Closes the rear of a small air hammer's cylinder, which sits in a 47 mm bore in a steel block. All depths run from the block's rear face.

- The cylinder's rear end lies at 10 mm. It has an M32 x 1.5 internal thread to 20 mm, then a 3 mm relief.
- The piston, with a 24 mm crown, must find its rear stop at 22 mm.
- A 47 mm bore circlip lies in a groove from 4 to 5.85 mm deep and must hold cap and cylinder in. Its eyes reach in to about 37 mm diameter.
- Air at 6.2 bar acts on the inside, and the piston may knock on the stop.
- It must come apart with a spanner.
- Seven in each machine, 700 a year.

The part is round except for its spanner grip, so I turn it from C45 bar, mill two flats and black it.

A flange of 46.85 mm diameter fills the space between circlip and cylinder, from 5.85 to 10 mm. The circlip bears on it and so holds the whole cylinder.

In front, the M32 x 1.5 thread runs to a flat face at 22 mm, which is the piston's stop. It engages over 7.5 mm, five turns. A relief of 29.6 mm diameter behind the thread lets the flange seat flat on the cylinder's end. Air on the full 32 mm pushes with only 0.5 kN.

The rear boss is 32 mm across, so it passes inside the circlip's eyes. Its flats are 27 mm apart, and it ends flush with the block.

The part in build123d (millimetres):

```python
"""Liner cap."""

from build123d import *

SIDES = (-1, 1)  # near, far
UP = (Align.CENTER, Align.CENTER, Align.MIN)
BORE_D = 47
CLIP_AT = 4
CLIP_W = 1.85
LINER_PLAY = 0.15
LINER = (10, 102)  # its ends
CAP_THREAD = 32
CAP_FACE = 22
CAP_BOSS = 32
CAP_FLATS = 27
CAP_RELIEF = (29.6, 2.5)


def turned(points):
    """A solid of revolution about z from its half section (radius, z)."""
    with BuildPart() as piece:
        with BuildSketch(Plane.XZ):
            with BuildLine():
                Polyline(*points, close=True)
            make_face()
        revolve(axis=Axis.Z)
    return piece.part


def recess(radius, groove, z):
    """The four corners of a groove (diameter, width) that starts at z in a face of this radius."""
    d, wide = groove
    return [(radius, z), (d / 2, z), (d / 2, z + wide), (radius, z + wide)]


big, thread, flange = (BORE_D - LINER_PLAY) / 2, CAP_THREAD / 2, CLIP_AT + CLIP_W
with BuildPart() as cap:
    add(turned([(0, 0), (CAP_BOSS / 2 - 0.5, 0), (CAP_BOSS / 2, 0.5), (CAP_BOSS / 2, flange), (big, flange), (big, LINER[0]), *recess(thread, CAP_RELIEF, LINER[0])[1:],
                (thread, CAP_FACE - 1), (thread - 1, CAP_FACE), (0, CAP_FACE)]))
    with Locations(*[(0, s * (CAP_FLATS / 2 + 5), 0) for s in SIDES]):  # spanner flats
        Box(CAP_BOSS, 10, flange - 0.5, align=UP, mode=Mode.SUBTRACT)

result = cap.part
```
